A red marker is needed to sit in the top of a cryovial's HDPE screw cap, flush with the cap's top face, which is the datum. The well there is 10.5 ±0.03 mm across, narrows 2.5 degrees a side and is 3.6 mm deep; its wall is plain, and the marker must stay in against a 2 N pull. People write on the marker, in a flat area at least 6 mm high, and lift the vial by it with forceps tips 2 mm thick. A thumb presses on it with up to 100 N, and a pick levers it out again with up to 35 N at the edge it hooks. It lives between -196 and 37 C, and 2,000,000 a year must leave a straight-opening tool with no trimming.

The pick and the cold settle the material: polycarbonate, coloured through, because polystyrene would crack. It is injection moulded.

The rim is 10.6 ±0.02 mm across at the face, 0.1 mm over the well, and tapers 3 degrees a side. That is close enough to the well's 2.5 for the 2.5 mm rim to bear over almost its full height. A 0.2 mm radius leads the back edge in. Face and rim carry a VDI 3400 no. 33 grain, about 0.02 mm deep, which takes the pen; the program draws them smooth.

Behind the face a hollow, 7.9 mm across at the back, leaves a 1.5 mm plate. It cools faster than a solid disc and gives the pick 2.1 mm above the well's floor. A 0.75 mm root radius joins plate and ring.

The window is a segment of that hollow, 2.3 mm high at the face for the 2 mm tips. Set to one side, it leaves 6.9 mm for writing and an unbroken rim. Hollow and window share 1 degree of draft, so one core forms both. The gate shears off on the rim and leaves an oval scar about 0.05 mm proud at its edge farthest from the face.

The part in CadQuery (millimetres):

```python
"""Coder disc. The writing face lies on z = 0 and looks up; the gate is toward +y."""

from math import radians, tan
import cadquery as cq

WELL_D = 10.5
INTERFERENCE = 0.1  # on the diameter with the face flush, 0.05 to 0.15 at the limits
DISC_D = WELL_D + INTERFERENCE
THICKNESS = 2.5
RIM_DRAFT = 3  # the least that frees the grain from the tool, so that the whole rim bears on the well
RIM_SLOPE = tan(radians(RIM_DRAFT))
LEAD_IN_R = 0.2
BORE_D = 7.9  # at the back
CORE_DRAFT = 1
PLATE = 1.5  # thick enough to bear a pick under its straight edge
ROOT_R = PLATE / 2  # between plate and ring wall; the window's corners run out in it
SILL = 1.55  # straight side, from the centre
CORNER_R = 0.4
GATE_ANGLE = 29  # clockwise from the window's crown
GATE_DROP = 1.6  # below the face
GATE_W, GATE_H = 1.4, 1.0
SHEAR_R = DISC_D / 2 - (GATE_DROP - GATE_H / 2) * RIM_SLOPE

back = cq.Workplane("XY", origin=(0, 0, -THICKNESS))
scar = (
    cq.Workplane("XZ")
    .center(0, -GATE_DROP)
    .ellipse(GATE_W / 2, GATE_H / 2)
    .extrude(-DISC_D / 2)
    .intersect(cq.Workplane("XY").cylinder(2 * THICKNESS, SHEAR_R))
)

# Face and rim, with the gate's scar
disc = (
    cq.Workplane("XY")
    .circle(DISC_D / 2)
    .extrude(-THICKNESS, taper=RIM_DRAFT)
    .union(scar)
)

# Hollow back
disc = disc.cut(back.circle(BORE_D / 2).extrude(THICKNESS - PLATE, taper=CORE_DRAFT))
disc = disc.faces("|Z").faces(">Z[1]").edges().fillet(ROOT_R)
disc = disc.faces("<Z").edges(cq.selectors.RadiusNthSelector(-1)).fillet(LEAD_IN_R)

# Window
window = (
    cq.Sketch()
    .circle(BORE_D / 2)
    .push([(0, SILL - BORE_D)])
    .rect(2 * BORE_D, 2 * BORE_D, mode="s")
    .reset()
    .vertices()
    .fillet(CORNER_R)
    .reset()
)
disc = disc.cut(
    back.transformed(rotate=(0, 0, GATE_ANGLE))
    .placeSketch(window)
    .extrude(THICKNESS, taper=CORE_DRAFT)
)

result = disc
```
